Our ROV carries an acoustic transponder on its port side, where the surface can hear it, and it needs a support off the deck frame. Twelve a year.

The frame offers the aft face of a welded aluminium cross beam, a box tube 50 mm high with 4 mm walls and corners rounded to 4 mm. Take the top edge of that face as the origin, x aft and z up. The transponder lies flat against the outboard side of your part, leaning 12° from upright with its top forward. It has two clamps with M6 threads, in feet 22 mm wide, at (128, 208) and (149, 110) mm.

It weighs 1.6 kg. The real load is a rope or net dragging past: allow 200 N sideways, level with the lower clamp. It lives in sea water, next to other bare aluminium. The transponder, its clamps and its bolts are stainless steel; the frame carries zinc anodes.

A flat plate can do this without bends: a foot that runs aft from the beam, and an upright that leans with the transponder. It is laser cut from 12 mm 6061-T6 and welded to the beam, so it adds no second metal to the joint. The stainless clamps and bolts are a second metal on the upright; there the frame's zinc anodes protect it, through the weld.

The foot is 38 mm high. On a 50 mm face that leaves 6 mm above and below, of which 2 mm is flat and 4 mm is the tube's rounded corner. A 4 mm fillet weld all round fits there; at top and bottom it runs 2 mm onto the rounding. A sideways pull of 200 N, 149 mm from the weld, gives 30 N m over 38 × 12² / 6 = 912 mm³, or 33 MPa. The same pull also twists the foot, which is why I stay with 12 mm plate.

The upright is about 35 mm wide, more than the 22 mm feet of the clamps, and has two 6.6 mm holes for M6 bolts. The inner corner, where foot and upright meet, is rounded to 12 mm.

The model, in FreeCAD:

```python
"""Transponder stay, drawn flat in the vehicle's coordinates: x runs aft, y up.

The brief's origin, the top edge of the beam's aft face, is at (320, 520). The transponder lies against the face at z = 12.
"""

import math
import FreeCAD as App
import Part
from FreeCAD import Vector

CLEAR = {2.5: 2.9, 3: 3.4, 4: 4.5, 5: 5.5, 6: 6.6, 8: 9, 10: 11, 12: 13}  # ISO 273


def sin(degrees):
    return math.sin(math.radians(degrees))


def cos(degrees):
    return math.cos(math.radians(degrees))


def tan(degrees):
    return math.tan(math.radians(degrees))


TUBE = 50
DECK_TOP = 520
FORE_BEAM_X = 295
KEEL_X = FORE_BEAM_X + TUBE / 2

TRANSPONDER_BANDS = (-95, 5)
TRANSPONDER_AT, TRANSPONDER_LEAN, STAY_T = (468, -520, 635), 12, 12
STAY_HOLES = [(TRANSPONDER_AT[0] + x * sin(TRANSPONDER_LEAN), TRANSPONDER_AT[2] - x * cos(TRANSPONDER_LEAN)) for x in TRANSPONDER_BANDS]


def edge(z, s):
    return TRANSPONDER_AT[0] + (TRANSPONDER_AT[2] - z) * tan(TRANSPONDER_LEAN) + s * 18


low, high, top = DECK_TOP - TUBE + 6, DECK_TOP - 6, 750
corners = [
    (KEEL_X, low, 0),
    (edge(low, 1), low, 15),
    (edge(top, 1), top, 8),
    (edge(top, -1), top, 8),
    (edge(high, -1), high, 12),
    (KEEL_X, high, 0),
]
points = [Vector(x, y, 0) for x, y, radius in corners]
stay = Part.Face(Part.makePolygon(points + points[:1])).extrude(Vector(0, 0, STAY_T))

for x, y, radius in corners:
    if radius > 0:
        middle = Vector(x, y, STAY_T / 2)
        stay = stay.makeFillet(radius, [e for e in stay.Edges if e.CenterOfMass.distanceToPoint(middle) < 0.01])

for x, y in STAY_HOLES:
    stay = stay.cut(Part.makeCylinder(CLEAR[6] / 2, STAY_T, Vector(x, y, 0)))

result = stay
Part.show(result)
```
